Between the body of a six-rotor aircraft and the folding joint of each arm runs a straight member that also houses the arm's wires. Measured outward from the floor of the body's socket, that 30.1 mm bore ends at 63 mm; the joint's bore, also 30.1 mm, begins at 166 mm and has its floor at 202.8 mm. M3 locking screws enter from above at 53 and 183 mm. Both bores are slit and clamp the member at their mouths. On each floor lies a cable bush with a flange 1.5 mm thick, 30 mm across and 20 mm inside, which this member must keep in place. The rotor, at 553 mm, lifts with up to 80 N, and bending of this member alone may raise it by 1.5 mm at most. Make 1,200 a year, for use in spray mist.

Stiffness decides here, not strength. At the socket's mouth the moment is 80 N × 490 mm = 39 N m, and a 30 mm tube with a 2 mm wall sees only 34 MPa. Over the free 103 mm it lets the rotor rise 1.3 mm. A 1.5 mm wall would give 1.6 mm, over the limit.

I use 7075-T6 tube, sawn, drilled in a jig, deburred and anodised against the spray. It takes the clamps and screws without inserts.

The length is 198.8 mm, 2 mm short of each floor. That traps the 1.5 mm bush flanges with 0.5 mm of play, and the 26 mm bore still overlaps them. The two 3.2 mm holes, 51 and 181 mm from the inner end, go through the upper wall only, and both lie inside the sockets.

The model, in OpenSCAD:

```openscad
// Inner tube, along z from its inner end, which lies 2 mm outward of the body socket's floor; -x is up.

$fn = 96;
eps = 0.01;

M3_CLEAR = 3.2;
ROOT_R = 190;
HINGE_R = 360;
TUBE_D = 30;
INNER_WALL = 2;
BUSH_L = 11.5;
BUSH_FLANGE = 1.5;
TUBE_SHORT = BUSH_FLANGE + 0.5;  // a tube ends this far from its socket's floor, and traps the bush
ROOT_DEPTH = 43;
ROOT_PIN = 10;
FLANGE_T = 9;
SLEEVE_PIN = 21;
HINGE_WEB = BUSH_L - BUSH_FLANGE + 0.2;
HINGE_SEAT = HINGE_WEB + TUBE_SHORT;

INNER_TUBE_L = HINGE_R - HINGE_SEAT - (ROOT_R - ROOT_DEPTH + TUBE_SHORT);

HINGE_PIN_AT = FLANGE_T + SLEEVE_PIN - HINGE_SEAT;
INNER_TUBE_HOLES = [ROOT_DEPTH - TUBE_SHORT + ROOT_PIN, INNER_TUBE_L - HINGE_PIN_AT];

difference() {
    cylinder(d = TUBE_D, h = INNER_TUBE_L);
    translate([0, 0, -eps])
        cylinder(d = TUBE_D - 2 * INNER_WALL, h = INNER_TUBE_L + 2 * eps);
    for (z = INNER_TUBE_HOLES)
        translate([-TUBE_D, 0, z])
            rotate([0, 90, 0])
                cylinder(d = M3_CLEAR, h = TUBE_D);
}
```
